- The soft bed on which scored glass is broken. A straight bar presses the sheet into it with 2.4 N per mm of line, and 3.1 at most.
- Glass: 457 × 457 mm, 0.5 to 1.1 mm thick. A score in the thickest runs at about 36 MPa of bending.
- Table below: 480 × 480 mm and flat, with crossing suction grooves every 25 mm out to ±200 from the middle; its rim is plain. Suction is 0.6 bar and must reach the glass.
- Three 8.1 mm pins locate the sheet, at (−232.5, ±150) and (0, −232.5). They stand 3.4 mm above the table and must stay below the top of the thinnest glass.
- It comes off without tools, to reach screws beneath.
- 20 a year; glass grit.

The pins nearly settle the thickness. At 3 mm they stand 0.4 mm proud, enough to catch a sheet's edge yet below the top of 0.5 mm glass.

Rubber of 40 Shore A at that thickness has a stiffness of about 0.75 N/mm³, by estimate. With 2.4 N/mm, 1.1 mm glass then bends to about 43 MPa, a little above what the score needs. A much harder mat would lose that margin. The sheet is bought ground to thickness, because uneven rubber would load the score unevenly, and it's cut flat.

Nine by nine holes of 3 mm, 50 apart, sit over groove crossings and pass the suction on. The outer 38 mm stay plain apart from the pin holes, so the vacuum seals the mat on the table's rim. It needs no glue: 8 mm holes button over the slightly larger pins, and it lifts off by hand.

The part in build123d (millimetres):

```python
"""Mat."""

from build123d import *

TABLE_Y = 770
PLATE = 240
MAT, MAT_PITCH, MAT_HOLES, MAT_HOLE = 3, 50, 9, 3
PIN_D = 8
PIN_AT = 232.5
PIN_SPREAD = 150
X = (1, 0, 0)
Y = (0, 1, 0)
Z = (0, 0, 1)


def facing(point, way, x=None):
    """A place whose z axis points along way."""
    return Location(Plane(point, x or (Y if way[0] else X), way))


def mid(span):
    return sum(span) / 2


PINS = [(-PIN_AT, TABLE_Y - PIN_SPREAD), (-PIN_AT, TABLE_Y + PIN_SPREAD), (0, TABLE_Y - PIN_AT)]
CUT = Mode.SUBTRACT
LOW = (Align.CENTER, Align.CENTER, Align.MIN)
ACROSS = {"x": "yz", "y": "xz", "z": "xy"}


def sym(half):
    return -half, half


def prism(axis, span, outline, mode=Mode.ADD):
    """An outline across the axis, extruded over span. A corner's third number is its radius."""
    plane = {"x": Plane.YZ.offset(min(span)), "y": Plane.XZ.offset(-max(span)), "z": Plane.XY.offset(min(span))}[axis]
    with BuildPart() as solid:
        with BuildSketch(plane) as sketch:
            Polygon(*[corner[:2] for corner in outline], align=None)
            for u, v, radius in (corner for corner in outline if len(corner) > 2 and corner[2]):
                fillet(sketch.vertices().sort_by_distance((u, v, 0))[0], radius)
        extrude(amount=abs(span[1] - span[0]), dir=plane.z_dir)
    add(solid.part, mode=mode)


def rounded(u, v, radius):
    return [(u[0], v[0], radius), (u[1], v[0], radius), (u[1], v[1], radius), (u[0], v[1], radius)]


def rod(axis, span, d, points, mode=Mode.ADD):
    way = {"x": X, "y": Y, "z": Z}[axis]
    spots = [dict(zip(ACROSS[axis] + axis, (*point, mid(span)))) for point in points]
    with Locations(*[facing((spot["x"], spot["y"], spot["z"]), way) for spot in spots]):
        Cylinder(d / 2, abs(span[1] - span[0]), mode=mode)


with BuildPart() as mat:
    prism("z", (0, MAT), rounded(sym(PLATE), sym(PLATE), 3))
    with GridLocations(MAT_PITCH, MAT_PITCH, MAT_HOLES, MAT_HOLES):  # over the grooves' crossings
        Cylinder(MAT_HOLE / 2, MAT, align=LOW, mode=CUT)
    rod("z", (0, MAT), PIN_D, [(x, y - TABLE_Y) for x, y in PINS], CUT)

result = mat.part
```
